- Backs up the screws that hold a wheel leg on a rover's beam. The beam is aluminium tube, 40 high x 25 wide with 2.5 mm walls; the leg's bracket sits outside, this part inside.
- Datum: centre of the screw pattern, at the tube's mid-height. The tube's open end is 43 mm away.
- Four M4 cap screws with 7 mm heads pass through at ±24 along and ±11 up.
- Two 4 mm dowels stand 3.5 mm into the tube from the wall that carries the bracket, at ±24 along, 0 up.
- The leg pulls the bracket's lower side outward, about an upper edge 19.5 mm above the datum: 111 N m when a wheel drops, and up to 83 more from a sideways push.
- It goes in through the tube's end, where fingers barely fit, and cables run past it.
- Eight a year.

About the bracket's upper edge, 194 N m puts some 3 kN on each lower screw. Pulled straight through a 2.5 mm aluminium wall, the heads would dish it. A stiff plate passes the pull on to the tube's corners, where the top and bottom walls take it.

So it fills the height: 34 mm in a 35 mm space, 64 long, and 4 mm of C45, since steel is three times as stiff as aluminium at that thickness.

All six holes are 4.5 mm. The dowels fit loosely in theirs, so the plate hangs in place by itself while the screws are started. It is cut by laser, tumbled so that no edge cuts a cable, and blackened.

The model, in build123d:

```python
"""Leg plate."""

from build123d import *

SIDES = (-1, 1)
CLEAR = {2.5: 2.9, 3: 3.4, 4: 4.5, 5: 5.5, 6: 6.6, 8: 9}


def grid(us, vs):
    return [(u, v) for u in us for v in vs]


def both(*sizes):
    return sorted({s * v for v in sizes for s in SIDES})


PANEL_R = 3
BRACKET_SCREWS = grid(both(24), both(11))
BRACKET_DOWELS = grid(both(24), [0])
LEG_PLATE = (64, 34, 4)


def top(z):
    return Plane.XY.offset(z)


def holes(face, spots, d, depth):
    with BuildSketch(face) as circles:
        with Locations(*spots):
            Circle(d / 2)
    extrude(circles.sketch, amount=depth, dir=-face.z_dir, mode=Mode.SUBTRACT)


def plate(x0, x1, y0, y1, t, radius=PANEL_R):
    with BuildSketch() as outline:
        with Locations(((x0 + x1) / 2, (y0 + y1) / 2)):
            RectangleRounded(x1 - x0, y1 - y0, radius)
    extrude(outline.sketch, amount=t)


length, height, t = LEG_PLATE
with BuildPart() as part:
    plate(-length / 2, length / 2, -height / 2, height / 2, t, 2)
    holes(top(t), BRACKET_SCREWS + BRACKET_DOWELS, CLEAR[4], t)

result = part.part
```
